Photodiodes on the outside of a docking cone look toward its mouth for an infrared lamp. Each needs a small holder that sets its depth and keeps daylight off its side. 48 a year, in splashing fresh water.

Datum: the seat of the diode's flange, on the diode's axis.

1. Diode: body 5 mm across, reaching 7.6 mm from the seat toward the mouth; flange 5.8 mm across and 1 mm thick, behind the seat.
2. Its axis is parallel to the cone's axis and 29 mm from it. It passes through a 5.3 mm hole, along the same axis, in the cone's slanting wall.
3. The cone's outer radius is 25.7 mm at the seat and 28.4 mm at 8 mm toward the mouth.
4. The diode is pushed in from behind and carries no load.

The diode leaves the cone's wall at a shallow angle, so part of its body lies outside, in daylight. The hood is a small arch over that part.

It is 20 mm long, well beyond the 7.6 mm of body in front of the flange. The channel is 5.1 mm wide: the body slides through, and the 5.8 mm flange stops at the end face. That sets the lens's depth without a gauge. The walls are about 2 mm thick, which makes the arch 9 mm wide.

The length keeps daylight off the lens. The 5.3 mm hole slants out through the wall and stays open on the cone's outside up to 17.6 mm from the seat. A hood of 8 mm would cover the body, but leave the last 9.6 mm of the hole open. At 20 mm the hood covers it all and closes on 2.4 mm of wall beyond it. The cone rises into the arch there, and leaves it 1 mm thick at its end.

The underside is cut to the cone's own outer surface, so that the hood sits without rocking, closes against light and has a fitting face for adhesive.

Black PA12 is used, as it blocks stray light. The piece is too small and too curved underneath to be worth machining, and powder printing makes a whole batch at once without supports.

CAD program (CadQuery, mm):

```python
"""Diode hood. Straddles a photodiode on the cone's outside: it stops the diode's flange and shades its lens. Its origin is the flange's seat"""

import cadquery as cq

MOUTH_R = 40
FUNNEL_L = 76
FUNNEL_WALL = 1.3
PLATE_T = 6
DIODE_R = 29
DIODE_Z, HOOD_W, HOOD_L = -35, 9, 20  # each lens lies 1 behind the cone's inner face; its hole is open outside up to 17.6 from the seat


def funnel_outside(z):
    """The cone's outer radius."""
    return MOUTH_R + FUNNEL_WALL - (z + PLATE_T + FUNNEL_L) * 0.34


flange = DIODE_Z - 1
funnel = cq.Solid.makeCone(
    funnel_outside(flange - HOOD_L),
    funnel_outside(flange),
    HOOD_L,
    pnt=cq.Vector(-DIODE_R, 0, -HOOD_L),
)
hood = (
    cq.Workplane("XY", origin=(-HOOD_W / 2, 0, 0))
    .slot2D(HOOD_W + HOOD_W, HOOD_W)
    .slot2D(HOOD_W + 5.1, 5.1)
    .extrude(-HOOD_L)
    .cut(cq.Workplane(obj=funnel))
)

result = hood
```
